- Covers the leading end of a site robot's deck and carries a planar lidar on top. It hides the lidar's lead.
- Datum: the deck's top, its leading edge and its centre line.
- Deck: flat, 158 mm to each side of the centre line, its corners rounded to 3 mm. The cowl may not stand out past its edges.
- Posts: four, 25 mm high with M3 threads, 120 mm to each side, 23 and 45 mm behind the edge.
- Lidar: 0.13 kg, on a 2 mm plate, centred 23 mm behind the edge. Two M3 screws from below, 32 mm apart. Its 4 mm lead leaves downward, on its axis.
- The lead enters the deck 56 mm behind the edge, through a sealed grommet that the cowl must cover.
- A mast's foot starts 282 mm behind the edge.
- Hands touch it when the deck is lifted. Rain and dust fall on it; the deck below is sealed.
- 50 a year.

The deck already keeps water out, so the cowl needs no welded corners. It is one blank of 2 mm 5052-H32, laser cut, with four bends. Its open edges are broken on the mill for the hands that lift it.

Everything folds down from the top, which lies on the posts: 25 mm plus the sheet makes 27 mm. The front face and both cheeks drop to the deck flush with its edges. The cheeks end 3 mm behind the leading edge, where the rounding of the deck's corners starts: run on square to that edge, they would stand out 1.2 mm past the corners. At the back the sheet slopes down at 24 degrees and meets the deck 113 mm behind the leading edge, well past the grommet and far from the mast. One bend closes that side.

The folds also stiffen the top, which spans 240 mm between the posts with the lidar at its middle.

A 0.3 mm seam is left between slope and cheeks, and the cheeks are cut back beside their bends so that the corners fold freely. The top has 3.4 mm holes for posts and lidar, and a 14 mm hole for the lead.

The model, in CadQuery:

```python
"""Cowl. z = 0 stands on the deck, whose leading edge is at y = 191. The slope, the front face and both cheeks fold down from the top."""

import math
import cadquery as cq

SHEET_T = 2
BODY_TOP = 229
DECK_T = 3
DECK_X = 158
DECK_Y = 191
DECK_R = 3  # the deck's corners; the cheeks end where the rounding starts
DECK_SHIM = (3.1, 6, 1)
DECK_Z = BODY_TOP + DECK_SHIM[2]
DECK_TOP = DECK_Z + DECK_T
COWL_FOOT, COWL_BROW, COWL_TOP = 73, 133, 260
COWL_POSTS = tuple((x, y) for x in (-120, 120) for y in (146, 168))
LIDAR_Y = 168
LIDAR_HOLES = 32
LIDAR_PORT = 14
CLEAR = {3: 3.4, 4: 4.5, 5: 5.5, 6: 6.6}


def bent(points, t):
    """Section of a bent sheet: one face follows the points, the metal lies to their left, and each inside radius is t. All bends turn left."""
    face = [cq.Vector(*p) for p in points]
    ways = [(b - a).normalized() for a, b in zip(face, face[1:])]
    left = [cq.Vector(-w.y, w.x) for w in ways]
    mitres = [left[0], *((a + b) * (1 / (1 + a.dot(b))) for a, b in zip(left, left[1:])), left[-1]]
    back = [p + m * t for p, m in zip(face, mitres)]
    sketch = cq.Sketch().polygon([*face, *back[::-1], face[0]])
    for inner, outer in zip(back[1:-1], face[1:-1]):
        sketch = sketch.reset().vertices(cq.selectors.NearestToPointSelector(inner.toTuple())).fillet(t)
        sketch = sketch.reset().vertices(cq.selectors.NearestToPointSelector(outer.toTuple())).fillet(2 * t)
    return sketch.reset()


COWL_H, COWL_SEAM = COWL_TOP - DECK_TOP, 0.3  # the seam lies between slope and cheek
COWL_SLOPE = math.atan2(COWL_H, COWL_BROW - COWL_FOOT)
COWL_TOE, COWL_CHEEK = SHEET_T * math.cos(COWL_SLOPE), COWL_H - 2 * SHEET_T - 1  # heights of the slope's cut edge, and of the cheeks beside their bends


def on_slope(z):
    return COWL_FOOT + z / math.tan(COWL_SLOPE)


t, high, toe, relief = SHEET_T, COWL_H, COWL_TOE, COWL_CHEEK
brow, flat = COWL_BROW + 2 * t * math.tan(COWL_SLOPE / 2), DECK_X - 2 * t

front = (
    cq.Workplane("YZ")
    .placeSketch(bent([(DECK_Y, 0), (DECK_Y, high), (COWL_BROW, high), (on_slope(toe), toe)], t))
    .extrude(flat, both=True)
)
slope = (
    cq.Workplane("YZ")
    .placeSketch(bent([(on_slope(high - t), high - t), (on_slope(toe), toe)], t))
    .extrude(DECK_X - t - COWL_SEAM, both=True)
)
sides = (
    cq.Workplane("XZ", origin=(0, brow, 0))
    .placeSketch(bent([(DECK_X, 0), (DECK_X, high), (-DECK_X, high), (-DECK_X, 0)], t))
    .extrude(-(DECK_Y - 2 * t - brow))
)
cowl = front.union(slope).union(sides)

cheek = [(on_slope(toe), 0), (DECK_Y - DECK_R, 0), (DECK_Y - DECK_R, relief), (on_slope(relief), relief), (on_slope(toe), toe)]
for x in (-DECK_X, DECK_X - t):
    cowl = cowl.union(cq.Workplane("YZ", origin=(x, 0, 0)).polyline(cheek).close().extrude(t))

cowl = (
    cowl.faces(">Z")
    .workplane(origin=(0, 0, 0))
    .pushPoints([*COWL_POSTS, (-LIDAR_HOLES / 2, LIDAR_Y), (LIDAR_HOLES / 2, LIDAR_Y)])
    .hole(CLEAR[3], t)
    .faces(">Z")
    .workplane(origin=(0, 0, 0))
    .pushPoints([(0, LIDAR_Y)])
    .hole(LIDAR_PORT, t)
)

result = cowl
```
